Three of these in a row form one 310 mm embossing roller of a beeswax mill. Two such rollers, the second turned end for end, press honeycomb into both faces of a sheet.
- Worker cells, 4.9 mm across within 0.1 mm, running on unbroken over the joints between drums.
- Roller axes are 85 mm apart when closed; the wax floor between cells should then be about 0.2 mm.
- Shaft: 35.98 mm steel. Keys 10 mm wide stand 3 mm proud, bridge each joint and reach 31.5 mm to either side of it.
- At the roller's ends, a collar's hub (69 mm diameter, 8 mm long) must sink in, at one end on top of a disc spring 70 mm across and 3.6 mm high as fitted. They clamp with 11.8 kN.
- Any drum must fit any place.
- Warm wax and soapy water; -15 to 70 °C.
- The milling machine takes at most 1,500 repeated shapes on a piece.
- 6,000 a year.

Aluminium 6061-T6 cuts quickly and keeps the roller light. A thick tube is bored, turned to 86 mm and broached, and the dies are then milled.

Round the roller, π x 85 / 4.9 is about 54.5, so 55 cells fit at 4.86 mm. Each drum has 24 rings, 1,320 dies in all, or 1,375 with the tips of the next ring at one end. The staggered pattern repeats every two rings, so identical drums continue it across the joints. The first ring is set 0.72 mm from the end, which brings each point opposite a hollow once a roller is reversed.

A die has flanks leaning 30°, which a pointed cutter leaves, and three facets sloping 30°. The facets of the two rollers stay 0.22 mm apart.

Both ends have a recess 70.8 mm across and 11 mm deep, so any drum can take a collar or the spring; 5.8 mm of wall remains under the grooves. The 36 mm bore has 0.02 mm of play, of which cooling to -15 °C takes about 0.015.

The model, in build123d:

```python
"""Roller drum."""

from math import pi, radians, sin, tan
from build123d import *

ROLLER_D = 86
ROLLER_L = 310
CELLS, RINGS = 55, 72  # worker cells of 4.9 mm
FACET, GROOVE, LAND = 30, 2, 0.2  # slope of the three facets, depth under their point, and what the turned face takes off it
FLANK = 30  # lean of the six flanks, that of the slimmest pointed cutter
POINT_R = ROLLER_D / 2 + LAND  # fully closed, the facets of the two rollers leave a cell floor of 0.2
DRUMS = 3  # a roller is three keyed drums, clamped face to face, as a whole one has too many cells for one job on the mill
DRUM_L, INDEX, RING_PITCH = ROLLER_L / DRUMS, 360 / CELLS, ROLLER_L / RINGS
SIDE = RING_PITCH / 1.5
FIRST_RING = SIDE / 4  # turned end for end, each point faces a hollow
NUT_HUB = 8
DISC_D = 70
SINK_D, SINK, SINK_EDGE = DISC_D + 0.8, NUT_HUB + 3, 0.5  # the room for it and a collar's hub, in both ends of a drum, with the guide clearance of DIN 2093
BODY_D = 36
SMALL_KEY, LARGE_KEY, KEY_ROOM = (8, 7, 4), (10, 8, 5), 0.3  # DIN 6885, for shafts to 30 and to 38: width, height and depth of the seat
ALONG_X = (0, 90, 0)


def mirrored(half):
    """A closed outline from its right half."""
    return [*half, *[(-u, v) for u, v in reversed(half)]]


def die():
    """One cell: a tapered hexagon whose top is three rhombic facets."""
    root, sunk = POINT_R - GROOVE, 0.6
    half = root * sin(pi / CELLS)
    with BuildPart() as boss:
        with BuildSketch(Plane.XY.offset(root - sunk)):
            Polygon(*mirrored([(SIDE / 2, -half), (SIDE, 0), (SIDE / 2, half)]), align=None)
            offset(amount=sunk * tan(radians(FLANK)), kind=Kind.INTERSECTION)
        extrude(amount=sunk + GROOVE - LAND, taper=FLANK)
        for turn in (0, 120, 240):
            split(bisect_by=Plane(Pos(0, 0, POINT_R) * Rot(0, 0, turn) * Rot(0, FACET, 0)), keep=Keep.BOTTOM)
    return boss.part


def key_size(diameter):
    return SMALL_KEY if diameter <= 30 else LARGE_KEY


def keyway_top(bore):
    _, height, sunk = key_size(bore)
    return bore / 2 + height - sunk + KEY_ROOM


def keyed_bore(bore):
    with BuildPart() as room:
        Cylinder(bore / 2, ROLLER_L)
        Box(keyway_top(bore), key_size(bore)[0], ROLLER_L, align=(Align.MIN, Align.CENTER, Align.CENTER))
    return room.part


with BuildPart() as band:  # two staggered rings, after which the pattern repeats
    Cylinder(POINT_R - GROOVE - 0.4, 2 * RING_PITCH, rotation=ALONG_X)
    with Locations([Pos(FIRST_RING + ring * RING_PITCH, 0, 0) * Rot((cell + ring / 2) * INDEX, 0, 0) for ring in range(-2, 2) for cell in range(CELLS)]):
        add(die())
    Box(2 * RING_PITCH, 100, 100, mode=Mode.INTERSECT)
with BuildPart() as bore:
    add(keyed_bore(BODY_D))
    with Locations([Rot(turn, 0, 0) * Pos(0, 0, DRUM_L / 2) for turn in (0, 180)]):
        Cylinder(SINK_D / 2, 2 * SINK)
        Cone(SINK_D / 2, SINK_D / 2 + 2 * SINK_EDGE, 2 * SINK_EDGE)  # leads the spring in, and keeps a burr off the seam
with BuildPart() as drum:
    add(Solid.fuse(*[place * band.solid() for place in GridLocations(2 * RING_PITCH, 0, RINGS // DRUMS // 2, 1)], glue=True))
    add(bore.part, rotation=(0, -90, 0), mode=Mode.SUBTRACT)

result = drum.part
```
